- Job: joins the reducer, motor and rotating body of a welding robot's turning joint, and covers the fixed drum below.
- Datum: turning axis; z 0 is the reducer's output face.
- Below: output disc 140 mm across, six M10 on a 74 mm circle, with a 0.1 mm diamond-coated friction foil and a 38 × 2 O-ring between it and this part; reducer case top at z −6; fixed drum 290 mm across, top at z 0.
- Above: the body's 308 mm flange seats at z 18. It has M8 threads, fourteen on a 286 mm circle and two on 274, and two 8 mm dowels on 286.
- Motor: seats at z 34, pilot 95 mm, four M6 on 115. Its 30 mm gear hub passes down through a 30 × 42 × 7 grease seal.
- Cables pass at radius 106: one bundle 47 × 29 mm with its plug, and one pair of 15 and 10 mm. Under the plate they are tied to a saddle at radius 118, held by two M4 38 mm apart.
- Peak load: 690 N m turning, about 1,000 N m tilting.
- Dust and spatter. 3,000 a year.

Everything here is round and stacked on one axis, so I cast a simple A356 disc in sand and turn it all over. One chucking bores the motor pilot and the seal seat, which keeps them concentric. The pocket below needs a second, trued to the 95 mm bore.

The plate is 16 mm thick and 308 across. It runs 2 mm above the drum and overhangs it by 9 mm all round, which keeps falling spatter out. Dust can still drift through the 2 mm gap to the jacketed cables; the reducer has seals of its own. A boss below reaches over the reducer's output disc and centres it in a pocket 4 mm deep. A boss above carries the motor.

The 95 mm motor bore also houses the reducer's screw heads, which span 74 + 16 = 90 mm. The sixteen M8 screws go in from below with their heads sunk 9 mm, clear of the drum. At 15 kN each they hold 16 × 15,000 × 0.15 × 0.14 = 5 kN m by friction. The six M10 are the weaker joint. At 20 kN each they hold 6 × 20,000 × 0.15 × 0.037 = 666 N m on plain faces, short of the 690 N m peak. The friction foil raises 0.15 to 0.5 and the hold to 2.2 kN m, so it must never be left out.

The larger cable way is a 34 × 50 mm slot, so the harness goes through with its plugs on. A slanted drilling vents the reducer's grease.

CAD program (FreeCAD, mm):

```python
"""Turntable. Here z counts from the drum's foot: the reducer's output face, z 0 in the brief, lies at z 166."""

import math

import FreeCAD as App
import Part
from FreeCAD import Vector

REAR, UP, DOWN = Vector(-1, 0, 0), Vector(0, 0, 1), Vector(0, 0, -1)


def stadium(d, stretch, at):
    """The face of a slot along x, centred on a point."""
    r, s = d / 2, stretch / 2
    face = Part.Face(Part.Wire([
        Part.LineSegment(Vector(-s, -r, 0), Vector(s, -r, 0)).toShape(),
        Part.Arc(Vector(s, -r, 0), Vector(s + r, 0, 0), Vector(s, r, 0)).toShape(),
        Part.LineSegment(Vector(s, r, 0), Vector(-s, r, 0)).toShape(),
        Part.Arc(Vector(-s, r, 0), Vector(-s - r, 0, 0), Vector(-s, -r, 0)).toShape(),
    ]))
    return face.translated(at)


def turned(profile, at=Vector(0, 0, 0), way=UP):
    """A profile of corners (diameter, height), revolved about the axis through a point."""
    points = [Vector(d / 2, 0, z) for d, z in profile]
    solid = Part.Face(Part.makePolygon(points + points[:1])).revolve(Vector(0, 0, 0), UP, 360)
    solid.Placement = App.Placement(at, App.Rotation(UP, way))
    return solid


def rod(d, length, at, way=UP):
    return Part.makeCylinder(d / 2, length, at, way)


def stepped(steps, lead=0.4):
    """Corners of a run of steps (diameter, from, to), with a lead-in on each edge that stands out; a negative lead makes it a bore."""
    corners = []
    for k, (d, z0, z1) in enumerate(steps):
        before, after = (abs(lead) * (not 0 <= j < len(steps) or (d - steps[j][0]) / lead > 2.2) for j in (k - 1, k + 1))
        corners += [(d - 2 * lead, z0)] * bool(before) + [(d, z0 + before), (d, z1 - after)] + [(d - 2 * lead, z1)] * bool(after)
    return corners


def sleeve(outside, inside):
    """A round piece from the steps of its outside and of its bore."""
    return turned(stepped(outside) + stepped(inside, -0.4)[::-1])


def polar(r, degrees):
    return r * math.cos(math.radians(degrees)), r * math.sin(math.radians(degrees))


def ring(z, pcd, angles):
    """Points on a bolt circle, at the angles listed."""
    return [Vector(*polar(pcd / 2, a), z) for a in angles]


PITCH = {4: 0.7, 6: 1}
CLEARANCE = {8: 9, 10: 11}
HEAD_D = {8: 13}


def tapped(m, length, grip, at, way):
    """Tapped holes for screws: grip is what lies under the head, at are points on the tapped face, way points to the heads."""
    thread = length - grip + 2 * PITCH[m]
    drilled = thread + 2 * PITCH[m]
    core = m - PITCH[m]
    profile = [(0, 0), (m, 0), (m, -thread), (core, -thread), (core, -drilled), (0, -drilled - 0.3 * core)]
    return [turned(profile, p, way) for p in at]


TABLE_D = 308
TABLE_Z = 168
HEAD_Z = 184

SERVO_PILOT = 95
CARRIER_D = 140
PILLAR_CIRCLE = 74
PILLARS = (50, 90, 130, 230, 270, 310)
MOTOR_WALL, CARRIER_WALL, CARRIER_PILOT = 34, 14, 4
INPUT_SEAL = (30, 42, 7)

MARK_D, MARK_DEPTH = 3, 2.5  # home marks: a drilled pair at each joint lines up at its zero

TURN_UNIT_Z = 166
PEDESTAL_D = 194
CHANNEL_D = 278
TURN_MARK = Vector(-TABLE_D / 2, 0, TABLE_Z + 6)
TURN_MOTOR_Z = TURN_UNIT_Z + MOTOR_WALL
TABLE_LOW = TURN_UNIT_Z - CARRIER_PILOT
TABLE_STEPS = [(156, TABLE_LOW, TABLE_Z), (TABLE_D, TABLE_Z, HEAD_Z), (146, HEAD_Z, TURN_MOTOR_Z)]
SEAL_Z = TURN_UNIT_Z + CARRIER_WALL
TABLE_BORE = [(CARRIER_D, TABLE_LOW, TURN_UNIT_Z), (36, TURN_UNIT_Z, SEAL_Z - INPUT_SEAL[2]), (INPUT_SEAL[1], SEAL_Z - INPUT_SEAL[2], SEAL_Z),
              (SERVO_PILOT, SEAL_Z, TURN_MOTOR_Z)]
UNDER_NECK, ROUND_FLANGE = ring(HEAD_Z, 274, (-10, 10)), ring(HEAD_Z, 286, range(50, 330, 20))
HEAD_GRIP, HEAD_SUNK = 7, 9
HEAD_DOWEL, HEAD_DOWELS = (8, 16), ring(HEAD_Z, 286, (20, 200))
TABLE_WAYS = [Vector(*polar(106, a), TABLE_Z) for a in (-98, -128)]
WAY_D = 34
WAY_STRETCH = 16
VENT_ANGLE, VENT_DEPTH, VENT_D, VENT_L = 110, 25, 4, 45  # vent of reducer 1: down from its plug, then aslant to below the input seal
TABLE_PLUG = ring(TURN_MOTOR_Z, 124, [VENT_ANGLE])
VENT = Vector(*polar(17, VENT_ANGLE), 169.4)
VENT_WAY = Vector(*polar(6, VENT_ANGLE), 1)
CHANNEL_R = (PEDESTAL_D + CHANNEL_D) / 4
SADDLE_ANGLE = 138
SADDLE_T = 1.5
SADDLE = Vector(*polar(CHANNEL_R, SADDLE_ANGLE), TABLE_Z)
SADDLE_SCREWS = [SADDLE + Vector(*polar(x, SADDLE_ANGLE + 90), 0) for x in (-19, 19)]

table = sleeve(TABLE_STEPS, TABLE_BORE)

# screws of the carrier, the motor and the head
holes = [rod(CLEARANCE[10], CARRIER_WALL, p) for p in ring(TURN_UNIT_Z, PILLAR_CIRCLE, PILLARS)]
holes += tapped(6, 20, 10, ring(TURN_MOTOR_Z, 115, (45, 135, 225, 315)), UP)
for p in UNDER_NECK + ROUND_FLANGE:
    holes.append(rod(CLEARANCE[8], HEAD_GRIP, p, DOWN))
    holes.append(rod(HEAD_D[8] + 1, HEAD_SUNK, p + DOWN * HEAD_GRIP, DOWN))
table = table.cut(holes)

# ways for the trunk
table = table.cut([
    stadium(WAY_D, WAY_STRETCH, TABLE_WAYS[0]).extrude(Vector(0, 0, HEAD_Z - TABLE_Z)),
    rod(WAY_D, HEAD_Z - TABLE_Z, TABLE_WAYS[1]),
])

# saddle screws, grease plug and vent
holes = tapped(4, 10, SADDLE_T, SADDLE_SCREWS, DOWN)
holes += tapped(6, 8, 0, TABLE_PLUG, UP)
holes += [rod(6 - PITCH[6], VENT_DEPTH, p, DOWN) for p in TABLE_PLUG]
holes.append(rod(VENT_D, VENT_L, VENT, VENT_WAY))
table = table.cut(holes)

# dowels and home mark
holes = [rod(HEAD_DOWEL[0], HEAD_DOWEL[1] + 2, p - Vector(0, 0, HEAD_DOWEL[1] / 2 + 1)) for p in HEAD_DOWELS]
holes.append(turned([(0, 2), (MARK_D, 2), (MARK_D, -MARK_DEPTH), (0, -MARK_DEPTH - 0.3 * MARK_D)], TURN_MARK, REAR))
table = table.cut(holes)

result = table
Part.show(result)
```
